The room under the vehicle's deck must give lift, at least 60 kg on each side of the centreline, at 1,500 m depth. Datum: vehicle centre on the flat float below; x aft, y starboard, z up.

The hull outline turns at (±1160, ±520) with R300 and at (±600, ±700) with R900. The deck skin's underside turns inward at z 54, 7 mm inside that outline, with a 20 mm radius. It rises toward z 85 at 160 mm inside, where an R195 blend makes it flat from 180 mm on; the flat needs support.

These pass through on both sides: 36 mm bushes at x ±450 and ±940, y ±315, and 40 mm lifting posts at (±1075, ±320). To starboard, a modem's nuts hang under the skin within 59 mm of (−360, 280), and its 7 mm cable runs from there straight down through the float below. To port, two 18 mm threaded inserts, 30 mm long, are bonded in at (320, −30) and (360, −30). Two vehicles a year.

Lift at 150 bar calls for syntactic foam. At 385 kg/m³, the 0.11 m³ of one half lifts 0.11 × (1,025 − 385) = 70 kg.

The two sides differ only by the modem and the inserts. I put both sets of holes into one shape, which serves port after a half turn. That costs about a litre of foam to port and saves a second program.

The core is routed from one face of a flat slab. The skin's slope therefore becomes five terraces, 46, 59, 67, 76 and 85 mm high, starting 12, 45, 85, 130 and 186 mm inside the outline. Each stays below the skin, and the top one supports the deck's flat. A 1 mm setback at the centreline leaves 2 mm between the halves.

All holes go straight through: 37 mm for the bushes, 46 mm for the posts, 132 mm for the modem and 18 mm for the inserts.

The part in FreeCAD (millimetres):

```python
"""Deck core."""

import math
import FreeCAD as App
import Part
from FreeCAD import Vector

UP = Vector(0, 0, 1)


def shifted(points, by):
    """The outline moved to its left; corner radii keep their centres."""
    n, out = len(points), []
    for k, p in enumerate(points):
        here = Vector(p[0], p[1], 0)
        before, after = points[k - 1], points[(k + 1) % n]
        a = (here - Vector(before[0], before[1], 0)).normalize()
        b = (Vector(after[0], after[1], 0) - here).normalize()
        q = here + Vector(-a.y - b.y, a.x + b.x, 0) * (by / (1 + a.dot(b)))
        out.append((q.x, q.y, 0, p[3] - math.copysign(1, a.cross(b).z) * by))
    return out


def mirrored(quarter):
    """A whole outline from its first quarter."""
    half = quarter + [(-p[0], *p[1:]) for p in reversed(quarter)]
    return half + [(p[0], -p[1], *p[2:]) for p in reversed(half)]


HULL_X, HULL_Y = 1160, 700
HULL = mirrored([(HULL_X, 520, 0, 300), (600, HULL_Y, 0, 900)])
FLOOR_Z, PLATE, BAY_H = 433, 12, 300
BAY_Z = FLOOR_Z + PLATE
ROOF_Z = BAY_Z + BAY_H
ROOF_T = 10
FLOAT_T = 50
FLOAT_Z = ROOF_Z + ROOF_T
CORE_Z = FLOAT_Z + FLOAT_T
DECK_Z = CORE_Z + 90
SKIN = 5
SEAM_X = 340
DECK_CORE_STEPS = [(12, 46), (45, 59), (85, 67), (130, 76), (186, DECK_Z - SKIN - CORE_Z)]  # inset, height
CORE_GAP = 1
BUSH_HOLE = 37
DECK_BUSHES = [(sx * x, sy * 315) for x in (450, 940) for sx in (1, -1) for sy in (1, -1)]
ANCHOR_D = 18
LIFT_X = 1075
LIFT_Y = 320
LIFT_HOLE = 46
LIFTS = [(sx * LIFT_X, sy * LIFT_Y) for sx in (1, -1) for sy in (1, -1)]
MODEM_AT = (-360, 280)
MODEM_FLANGE_R = 66
SEAM_PLATE_AT = (SEAM_X, -30)
SEAM_PLATE_SCREW = 20


def pair(x, y, span):
    return [(x + span, y), (x - span, y)]


ROOF_OPENINGS = [(*p, d) for points, d in ((DECK_BUSHES, BUSH_HOLE), (LIFTS, LIFT_HOLE)) for p in points]
SEAM_ANCHORS = [(-x, -y) for x, y in pair(*SEAM_PLATE_AT, span=SEAM_PLATE_SCREW)]
DECK_CORE_OPENINGS = [p for p in ROOF_OPENINGS if p[1] > 0] + [(*MODEM_AT, 2 * MODEM_FLANGE_R)] + [(*p, ANCHOR_D) for p in SEAM_ANCHORS]


def segments(points):
    """Lines (start, end) and arcs (start, end, centre) round an outline."""
    knots = []
    for k, p in enumerate(points):
        here = Vector(p[0], p[1], 0)
        back, on = ((Vector(q[0], q[1], 0) - here).normalize() for q in (points[k - 1], points[(k + 1) % len(points)]))
        if len(p) > 3:
            half = math.acos(max(-1, min(1, back.dot(on)))) / 2
            leg = p[3] / math.tan(half)
            centre = here + (back + on).normalize() * (p[3] / math.sin(half))
            knots.append((here + back * leg, here + on * leg, centre))
        else:
            knots.append((here, here))
    runs = [run for k, knot in enumerate(knots) for run in (knot, (knot[1], knots[(k + 1) % len(knots)][0]))]
    return [run for run in runs if (run[0] - run[1]).Length > 1e-6]


def outline(points):
    edges = []
    for a, b, *centre in segments(points):
        if centre:
            c = centre[0]
            middle = c + ((a + b) * 0.5 - c).normalize() * (a - c).Length
            edges.append(Part.Arc(a, middle, b).toShape())
        else:
            edges.append(Part.LineSegment(a, b).toShape())
    return Part.Face(Part.Wire(edges))


def openings(rounds, height):
    return [Part.makeCylinder(d / 2, height + 2, Vector(x, y, -1)) for x, y, d in rounds]


def half_hull(inset):
    """The hull's outline on one side of the keel line, moved inward."""
    points = shifted(HULL, inset)[:4]
    return [(points[0][0], CORE_GAP), *points, (points[-1][0], CORE_GAP)]


steps = DECK_CORE_STEPS
rounds = DECK_CORE_OPENINGS

layers = [outline(half_hull(inset)).extrude(UP * height) for inset, height in steps]
piece = layers[0].multiFuse(layers[1:]).removeSplitter()
piece = piece.cut(openings(rounds, steps[-1][1])).removeSplitter()

result = piece
Part.show(result)
```
